To look like an animal, a toy robot wants a foreleg on its left side that reaches forward and down, stays visible outside the wheel and carries nothing but knocks. The datum is the midpoint between two M4 screws, 8 mm above and below it, in the body's flat side face; the tyre's outer face lies 18.5 mm out from there, and a bar on the wheel sweeps a radius of 44.2 mm about an axle 56 mm behind, between 24.5 and 27 mm out. The floor is 45 mm from the datum, measured square to the floor, and drops away from the body by 13.9° towards the front; the leg must stay 5 mm clear of it, and 20,000 are needed each year.

With no load to carry, the shape follows looks and clearances. One piece of 1.5 mm 5052-H32 is enough, stamped and bent in a die at this volume, then anodised.

A foot with nine grid holes lies on the body's side, so the leg can also be moved. It ends 4 mm behind the screws, while the sweeping bar comes no nearer than 11.8 mm behind them. A short leg then steps outward, and the blade's outer face stands 22.5 mm from the body, 4 mm outside the tyre.

From the blade's lower edge the tip turns 27° inward over a 6 mm radius and runs forward and down like a paw. Its lowest corner stands about 10 mm off the floor by estimate while both tyres carry the robot. But the bars outreach the tyres, and when the right wheel's bar alone lifts its side, this corner sinks. With the blade's lower edge 21.5 mm below the datum, it would come down to about 1.8 mm, 3.2 mm short of the 5 mm asked. So the edge lies 4 mm higher, 17.5 mm below the datum, and takes the tip with it: that lifts the corner by 4 × cos 13.9° = 3.9 mm and leaves about 5.7 mm. Corners are rounded for small hands, and three slanted slots mark the tip.

CAD program (CadQuery, mm):

```python
"""Left wing. The origin lies on the body's side face, 8 mm in front of the brief's datum; x points out from the body, y rearward and z up."""

import math
import cadquery as cq

GRID = 8
HOLE_D = 4.2
SHEET, BEND_R, CORNER_R = 1.5, 1.5, 2
BEND = SHEET + BEND_R
STRIP_W = 3 * GRID
WING_OUT, WING_ROOT = 22.5, 16.2
WING_KNEE, WING_TOP, WING_STEP = 17.5, 17.5, 1.5  # a lower knee would bring the tip too near the floor when the right wheel's bar lifts its side
WING_CHAMFER, WING_TOP_L, WING_KNEE_L = 6, 37, 51
TIP_ANGLE, TIP_R = 27, 6
TIP_OUTLINE = [(WING_STEP, 0), (WING_STEP, 16, 3), (27, 31.5, 3), (67, 33.5, 2), (65, 19, 3), (WING_KNEE_L, 0)]
GILL_FIRST, GILL_RUN, GILL_PITCH, GILL_W = (29, 15.5), (11, 12), 8.5, 4


def outline(corners):
    """A face through corners (x, y) or (x, y, radius)."""
    points = [c[:2] for c in corners]
    face = cq.Sketch().polygon([*points, points[0]])
    for x, y, radius in (c for c in corners if len(c) > 2):
        face = face.reset().vertices(cq.selectors.NearestToPointSelector((x, y, 0))).fillet(radius)
    return face.reset()


def make_blade():
    return (
        cq.Workplane("YZ", origin=(WING_OUT - SHEET, -WING_ROOT, 0))
        .placeSketch(outline([(0, STRIP_W / 2), (-WING_CHAMFER, WING_TOP, 3), (-WING_TOP_L, WING_TOP, 4), (-WING_KNEE_L, -WING_KNEE),
                              (-WING_STEP, -WING_KNEE), (-WING_STEP, -STRIP_W / 2, 1), (0, -STRIP_W / 2)]))
        .extrude(SHEET)
    )


def make_bracket():
    """The leg and the foot, with the bends at both ends of the leg."""
    leg_x, leg_y = WING_OUT - BEND, BEND - WING_ROOT
    mid = BEND_R * math.sqrt(0.5)
    strip = (
        cq.Workplane("XY")
        .moveTo(BEND, leg_y)
        .lineTo(leg_x, leg_y)
        .tangentArcPoint((BEND, -BEND))
        .line(-SHEET, 0)
        .threePointArc((leg_x + mid, -WING_ROOT + mid), (leg_x, leg_y - SHEET))
        .lineTo(BEND, leg_y - SHEET)
        .tangentArcPoint((-BEND, BEND))
        .lineTo(0, STRIP_W / 2)
        .line(SHEET, 0)
        .lineTo(SHEET, leg_y + BEND_R)
        .tangentArcPoint((BEND_R, -BEND_R))
        .close()
        .extrude(STRIP_W / 2, both=True)
        .edges("|X and >Y")
        .fillet(CORNER_R)
    )
    holes = cq.Workplane("YZ").rarray(GRID, GRID, 3, 3).circle(HOLE_D / 2).extrude(SHEET)
    return strip.cut(holes)


def make_tip_bend():
    return (
        cq.Workplane("XY", origin=(WING_OUT - SHEET - TIP_R, -WING_ROOT, -WING_KNEE))
        .moveTo(TIP_R + SHEET / 2, -(WING_KNEE_L + WING_STEP) / 2)
        .rect(SHEET, WING_KNEE_L - WING_STEP)
        .revolve(TIP_ANGLE, (0, 0, 0), (0, 1, 0))
    )


def make_tip():
    """The wing's tip: x runs forward from the wing's root."""
    c, s = math.cos(math.radians(TIP_ANGLE)), math.sin(math.radians(TIP_ANGLE))
    plane = cq.Plane(
        origin=(WING_OUT - SHEET - TIP_R + TIP_R * c, -WING_ROOT, -WING_KNEE - TIP_R * s),
        xDir=(0, -1, 0),
        normal=(c, 0, -s),
    )
    return (
        cq.Workplane(plane)
        .placeSketch(outline(TIP_OUTLINE))
        .extrude(SHEET)
        .pushPoints([(GILL_FIRST[0] + GILL_RUN[0] / 2 + k * GILL_PITCH, GILL_FIRST[1] + GILL_RUN[1] / 2) for k in range(3)])
        .slot2D(math.hypot(*GILL_RUN) + GILL_W, GILL_W, math.degrees(math.atan2(GILL_RUN[1], GILL_RUN[0])))
        .cutBlind(SHEET)
    )


def make_left_wing():
    return make_blade().union(make_bracket()).union(make_tip_bend()).union(make_tip())


result = make_left_wing()
```
